On a drone landing deck, a toothed belt runs round a pulley just outside the end of a frame tube. Fingers must be kept out of the wedge where the belt's two runs meet the pulley.

Datum: the pulley's axis, level with the tube's end face.
- Pulley: flanges 26 mm in diameter. It slides along the belt to tension it, and may stand up to 2.5 mm nearer the tube or 2.5 mm farther from it.
- Belt: 9 mm wide, its middle 10.5 mm outside the datum face. The backs of its runs begin 11.7 mm above and below the axis; the teeth point inward, about 1.2 mm high.
- Tube: 30 mm wide, 60 high, 3 mm wall, open-ended. Its centre is 39 mm along the belt from the axis and 7 mm above it.
- The pulley's plate, 3 mm thick, lies on the datum face up to 25.5 mm from the axis.
- A cover sheet stands 27 mm outside the datum face.
- Outdoors; 80 a year.

The pulley's plate moves when the belt is tensioned, but the open tube end stays put, so the guard plugs into it. The plug is 23.8 × 39.8 mm and 10 mm deep, 0.2 mm narrower than the tube's inside, with a chamfered end to lead it in. It is bonded there, so no screw is needed next to the belt.

From the plug a block 18 mm high fills the space between the runs. That leaves about 1.5 mm to the teeth on each side. It reaches 16.5 mm out, past the belt's outer edge at 15 mm. Towards the pulley it ends in a hollow of 16.5 mm radius, 3.5 mm clear of the flanges; with the pulley slid fully in, 1 mm remains. Slid fully out, the hollow alone would leave 16.5 + 2.5 - 13 = 6 mm, which lets a fingertip in; so close to the wedge the gap may be 4 mm at most. A tighter hollow can't cure that: the pulley slides 5 mm in all, and would strike it. So a lip 2 mm thick covers the gap from outside. From the middle of the tube to the pulley the block reaches 20.5 mm out to carry it, 6.5 mm short of the cover sheet. The lip's inner face is 18.5 mm out, 1.65 mm beyond the pulley's outer flange and 3.5 mm beyond the belt's edge, and its own hollow has a radius of 11.5 mm. With the pulley slid fully out, lip and flange are 11.5 + 2.5 - 13 = 1 mm apart sideways and 1.65 mm outward, so the opening is about 2 mm. Slid fully in, the pulley's hub, 16 mm in diameter, clears the lip by 11.5 - 2.5 - 8 = 1 mm. To take the pulley off, its plate is first unscrewed and drawn away from the tube. The part over the pulley's plate starts 4 mm out, so it clears the plate by 1 mm.

Plug, step and hollow face different ways. At 80 a year I sinter it in PA12, which needs no mould.

CAD program (CadQuery, mm):

```python
"""Centring guard. Its origin is the pulley's axis, level with the end face of the tube (the stringer); the belt leaves along +x, and +z points out of the tube."""

import cadquery as cq

BRACKET = 3  # the pulley's plate
TUBE_WALL = 3
STRINGER_X, STRINGER_W = 571, 30
PULLEY_FLANGE = 26
BELT_OFF = 7.5  # from a mounting face to the belt's middle
NIP_GAP = 3.5
NIP_PLUG = (40, 18, 10)  # the plug's height, less 0.2 for play; the block's height between the runs; the plug's depth
NIP_LIP = (11.5, 18.5, 20.5)  # it covers the gap at the flanges: the radius of its hollow round the hub; its inner and outer face
PILLOW_H = 24
CENTRE_SHAFT_X = STRINGER_X + STRINGER_W / 2 + PILLOW_H

(high, between, deep), middle = NIP_PLUG, CENTRE_SHAFT_X - STRINGER_X
wide, front = STRINGER_W - 2 * TUBE_WALL - 0.2, BRACKET + BELT_OFF + 6
lip_r, lip_from, lip_to = NIP_LIP

plug = (
    cq.Workplane("XY", origin=(middle, 0, -deep))
    .rect(wide, high - 0.2)
    .extrude(deep)
    .edges("|Z")
    .fillet(1)
    .faces("<Z")
    .edges()
    .chamfer(0.8)
)
block = cq.Workplane("XY", origin=(middle, 0, 0)).rect(wide, between).extrude(front)
lip = (
    cq.Workplane("XY", origin=(middle / 2, 0, BRACKET + 1))
    .rect(middle, between)
    .extrude(lip_to - (BRACKET + 1))
)

guard = (
    plug.union(block)
    .union(lip)
    .cut(cq.Workplane("XY").circle(PULLEY_FLANGE / 2 + NIP_GAP).extrude(lip_from))
    .cut(cq.Workplane("XY").circle(lip_r).extrude(lip_to))
)

result = guard
```
